Over the drives and wiring of a left robot hand goes a removable cover that completes the palm's outline and should show four knuckles. Seen from the wrist's axis, the hand's outline grows from about 46 mm wide at 73 mm to 82 mm at 156 mm, and the palm is open from 73 mm to its end at 150.5 mm; its rim lies 2 mm behind the hand's middle plane, and its ribs, like its solid heel between 73 and 109 mm, rise to 2.3 mm under the hand's outer surface; at 73 mm the heel comes to about 1 mm under it. Two 2.2 mm tapping screws come through the palm on the centre line at 88 and 138 mm, reaching 6.5 mm past the rim's plane through openings 7.2 mm wide, and the four fingers, 20 mm apart, swing at 160 mm and sweep up to 8 mm behind the middle plane. It bears only knocks, and 200 are needed yearly.

Only knocks load this cover, but its shape is curved all over and its number small, so it is sintered in PA12 and painted.

The outside carries on the palm's surface. The wall is 2 mm, which clears the ribs by 0.3 mm, and the edge stops 0.2 mm short of the palm's rim so that paint doesn't hold it open. In the knuckles' dells about 1.4 mm of wall is left.

At the wrist end the palm's heel comes closest to the outside. With a plain inside, the wall would thin to about 1 mm from 77 to 73 mm along the middle of the back, and the gap over the heel would still shrink from 0.3 mm to almost nothing, so the heel could hold the cover open. The inside is therefore raised over that stretch, by about 0.25 mm at the edge. This keeps about 0.3 mm of gap and leaves about 0.8 mm of wall at the edge. That is thin for sintered PA12, but a knock there soon presses it on the solid heel.

Two bosses of 6.5 mm reach past the edge along the palm's rim to the palm's screw seats, so the screws pull on them and not on that edge. Their pilot holes are 1.8 mm wide and 8 mm deep, enough for 6.5 mm of screw. No screw shows on the back of the hand.

Beyond 150.5 mm everything less than 8.6 mm behind the middle plane is cut away, which leaves the fingers about 0.6 mm to swing under the edge.

Three round notches between the fingers, each with a shallow dell before it, mark the knuckles.

The model, in CadQuery:

```python
"""Hand back, left. The wrist's axis lies at z = 0, and the fingers point to -z; x = 0 is the hand's middle plane, and +x its back."""

import math
import cadquery as cq

PALM_ROOT = 70
PALM_RIM = 3
PALM = [(-PALM_ROOT, 18.3, -20.5, 20, 2.2, 0), (-78, 17.5, -28, 26, 2.8, -1), (-95, 17, -36, 34, 3.8, -2), (-110, 16.8, -39.3, 38.6, 4.6, -1.8), (-125, 16.3, -40.3, 40, 5, -1.3), (-140, 15, -41, 40.8, 5.2, -0.3), (-156, 13, -41, 41, 5, 1)]
PALM_SPLIT = 2
PALM_END = 150.5
PALM_WALL = 2
HEEL_RELIEF = 0.4  # how far the room's wrist end is raised over the palm's heel
PALM_SCREWS = (88, 138)
KNUCKLE_NOTCH = 11
KNUCKLE_DELL = (118, 28, 0.7)
KNUCKLE = 160
FINGERS = {"index": -30, "middle": -10, "ring": 10, "little": 30}


def block(x0, x1, y0, y1, z0, z1):
    return cq.Workplane(origin=(x0, y0, z0)).box(x1 - x0, y1 - y0, z1 - z0, centered=False)


def even(rows, count):
    """Rows at even steps, on curves that pass through the given ones and never overshoot them."""
    steps = [math.hypot(b[0] - a[0], max(abs(v - u) for u, v in zip(a[1:], b[1:]))) for a, b in zip(rows, rows[1:])]
    rates = [[(v - u) / h for u, v in zip(a, b)] for a, b, h in zip(rows, rows[1:], steps)]
    slopes = [rates[0], *([2 * p * q / (p + q) if p * q > 0 else 0 for p, q in zip(a, b)] for a, b in zip(rates, rates[1:])), rates[-1]]
    out = []
    for i in range(count):
        s, k = i * sum(steps) / (count - 1), 0
        while k < len(steps) - 1 and s > steps[k]:
            s, k = s - steps[k], k + 1
        t, h = s / steps[k], steps[k]
        out.append([(1 + 2 * t) * (1 - t) ** 2 * a + t * (1 - t) ** 2 * h * p + t * t * (3 - 2 * t) * b + t * t * (t - 1) * h * q for a, b, p, q in zip(rows[k], rows[k + 1], slopes[k], slopes[k + 1])])
    return out


def oval(z, half, front, back, full, shift, count=28):
    """A section between an ellipse and a rectangle."""
    power = lambda v: math.copysign(abs(v) ** (2 / full), v)
    fine = [(power(math.sin(k * math.tau / 800)), power(math.cos(k * math.tau / 800))) for k in range(801)]
    run = [0]
    for a, b in zip(fine, fine[1:]):
        run.append(run[-1] + math.dist(a, b))
    points, i = [], 0
    for k in range(count):
        s = run[-1] * (k + 0.5) / count
        while run[i + 1] <= s:
            i += 1
        t = (s - run[i]) / (run[i + 1] - run[i])
        u, v = (a + (b - a) * t for a, b in zip(fine[i], fine[i + 1]))
        points.append(cq.Vector(shift + half * u, (front + back) / 2 + (back - front) / 2 * v, z))
    return cq.Wire.assembleEdges([cq.Edge.makeSpline(points, periodic=True, parameters=list(range(count + 1)))])


def flowing(rows, count=22):
    return cq.Workplane(obj=cq.Solid.makeLoft([oval(*row) for row in even(rows, count)]))


def within(rows, wall, inward, ends=(-1, -1)):
    """The rows of the room behind a wall. inward: how each column moves; ends: 1 closes the top or bottom, -1 leaves it open."""
    out = []
    for k, row in enumerate(rows):
        a, b = rows[max(k - 1, 0)], rows[min(k + 1, len(rows) - 1)]
        end = ends[0] if k == 0 else ends[1] if k == len(rows) - 1 else 0
        lean = lambda i: 0.5 if end > 0 else math.hypot(1, (b[i] - a[i]) / (b[0] - a[0]))
        z = row[0] + (wall if end > 0 else -0.5 * bool(end)) * (-1 if k == 0 else 1)
        out.append((z, *(row[i] + wall * share * lean(i) for i, share in enumerate(inward, 1))))
    return out


OVAL_INWARD = (-1, 1, -1, 0, 0)


def palm_skin(wall=0.0):
    return flowing(within(PALM, wall, OVAL_INWARD, (1, -1)) if wall else PALM, 14)


def back_room():
    """The room behind the wall. Its wrist end is raised, so that the cover clears the palm's heel there too."""
    (z, half, *rest), *others = within(PALM, PALM_WALL, OVAL_INWARD, (1, -1))
    return flowing([(z, half + HEEL_RELIEF, *rest), *others], 14)


def left_hand_back():
    fingers = list(FINGERS.values())
    between, (start, d, deep) = [(a + b) / 2 for a, b in zip(fingers, fingers[1:])], KNUCKLE_DELL
    crest = lambda s: next(row[1] + row[5] for row in even(PALM, 90) if row[0] < -s)
    dell = (crest(PALM_END) - deep - crest(start), 0, start - PALM_END)
    back = (
        palm_skin()
        .intersect(block(PALM_SPLIT + 0.2, 30, -50, 50, -170, -PALM_ROOT - PALM_RIM - 0.2))
        .cut(back_room())
        .cut(block(-10, 8.6, -50, 50, -170, -PALM_END))
    )
    for y in between:
        back = back.cut(cq.Workplane("YZ", origin=(0, y, 2 - KNUCKLE)).circle(KNUCKLE_NOTCH / 2).extrude(30))
    for y in between:
        plane = cq.Plane(origin=(crest(start) + 0.1 + d / 2, y, -start), xDir=(0, 1, 0), normal=dell)
        back = back.cut(cq.Workplane(plane).circle(d / 2).extrude(45))

    screws = cq.Workplane("YZ", origin=(PALM_SPLIT, 0, 0)).pushPoints([(0, -s) for s in PALM_SCREWS])
    bosses = screws.circle(6.5 / 2).extrude(20).intersect(palm_skin(1))
    holes = screws.circle(1.8 / 2).extrude(8)
    return back.union(bosses).cut(holes)


result = left_hand_back()
```
